An underwater dredging head needs a skin round its auger, open to the front behind a stone grid 347 mm high. From the auger's axis and the head's middle: flights sweep a radius of 115 mm and wipers 138; end plates stand 535.7 mm to each side; a strainer casing 155 wide is centred 90 to the right, with a 76.2 mm suction stub behind it, pointing 17 degrees upward. Stones up to 38 mm must leave beside the casing. Two M8 screws, 480 mm to each side, hold the grid to the top edge. Two arms carry the skin 215 mm to each side, and a bar stiffens its lower lip, where a stone can push up one end with 2.7 kN. Fifty are built a year.

A half-round back with straight lips can be rolled from one sheet, so there is no seam in the path of the silt. I use 3.04 mm 304, with all openings laser-cut in the flat.

The inner radius is 143 mm, 5 over the wipers. Each lip runs on straight for 197 mm and flares by 10 degrees, which opens the mouth to 350 mm for the grid.

Two openings of 50 x 50 mm in the lower lip, one to each side of the casing, let the stones drop out. The suction hole is cut as an oval, so that it fits the round stub once rolled. The screw holes are slots, 17 x 9 mm, to take up weld distortion.

The radius leaves 28 mm outside the flights, where a stone can wedge; the auger must then be reversed. The thin skin relies on its ends, arms and lip bar. I estimate 5.5 mm of give at a loaded corner, still to be tested.

The part in build123d (millimetres):

```python
"""Hood."""

from functools import cache
from math import cos, radians, sin, tan
from build123d import *

T3 = 3.04
T5 = 4.76
T6 = 6.35
CLEAR = {3: 3.4, 4: 4.5, 5: 5.5, 6: 6.6, 8: 9, 10: 11, 12: 13.5, 16: 17}
WASHER_T = 1.6
PORT_TURN = 17
HOOD_R, FLARE, HOOD_FLAT, GRID_HALF = 143, 10, 197, 550
STRIP_IN, GRID_PLAY = GRID_HALF - T5, 2 * WASHER_T  # washers take up the play beside the hood, as many as the weldments leave room for
END_X = STRIP_IN - GRID_PLAY
HOOD_HALF = END_X - T6
CASING_X = -90
CASING_W = 155
PORT_HOLE = (76.3, 78)
STONE_PORT, STONE_PORT_Y, STONE_PORT_ROUND = 50, 164, 8  # an opening in the floor beside each sieve passes all that the grid does
STONE_PORTS = [(CASING_X + s * (CASING_W + STONE_PORT) / 2, STONE_PORT_Y) for s in (1, -1)]
GRID_TOP = 178
COLUMN_PITCH = 48
TAB_X = 10 * COLUMN_PITCH
TAB_HOLE = 28
TAB_SLOT = 17
TAB_KNEE = HOOD_FLAT - (GRID_TOP - T5 - HOOD_R * cos(radians(FLARE))) / sin(radians(FLARE))  # from the lip's edge
SIDES = (1, -1)  # left, right
FRONT = Plane.XZ.location
REAR = Rot(0, 0, 180) * FRONT
CUT = Mode.SUBTRACT


def polar(r, angle):
    return r * cos(radians(angle)), r * sin(radians(angle))


def hood_line(r):
    """The hood's section at radius r: round behind, and flared toward the mouth. Gives the two lips."""
    y, z = polar(r, 90 - FLARE)
    lip = Vector(y, z) + polar(HOOD_FLAT, 180 - FLARE)
    ThreePointArc((y, z), (r, 0), (y, -z))
    return [Line((y, s * z), (lip.X, s * lip.Y)) @ 1 for s in SIDES]


LOWER_LIP, UPPER_LIP = (Rot(s * FLARE, 0, 0) * Pos(0, -HOOD_FLAT, -s * HOOD_R) for s in SIDES)  # on the inner face, at the edge


@cache
def make_hood():
    with BuildPart() as part:
        with BuildSketch(Plane.YZ):
            with BuildLine():
                for inner, outer in zip(hood_line(HOOD_R), hood_line(HOOD_R + T3)):
                    Line(inner, outer)
            make_face()
        extrude(amount=HOOD_HALF, both=True)
        for y in (HOOD_R - 12, HOOD_R + 12):  # the suction port is cut in the flat, so its wall is radial
            with BuildSketch(Plane(Rot(PORT_TURN, 0, 0) * Pos(CASING_X, y) * REAR)):
                Ellipse(PORT_HOLE[0] / 2, y * tan(PORT_HOLE[1] / (2 * HOOD_R + T3)))
        loft(ruled=True, mode=CUT)
        with BuildSketch(Plane(UPPER_LIP)), Locations(*[(s * TAB_X, TAB_KNEE + TAB_HOLE) for s in SIDES]):
            SlotOverall(TAB_SLOT, CLEAR[8])
        extrude(amount=T3, mode=CUT)
        with BuildSketch(Plane(LOWER_LIP)), Locations(*STONE_PORTS):
            RectangleRounded(STONE_PORT, STONE_PORT, STONE_PORT_ROUND)
        extrude(amount=-T3, mode=CUT)
    return part.part


result = make_hood()
```
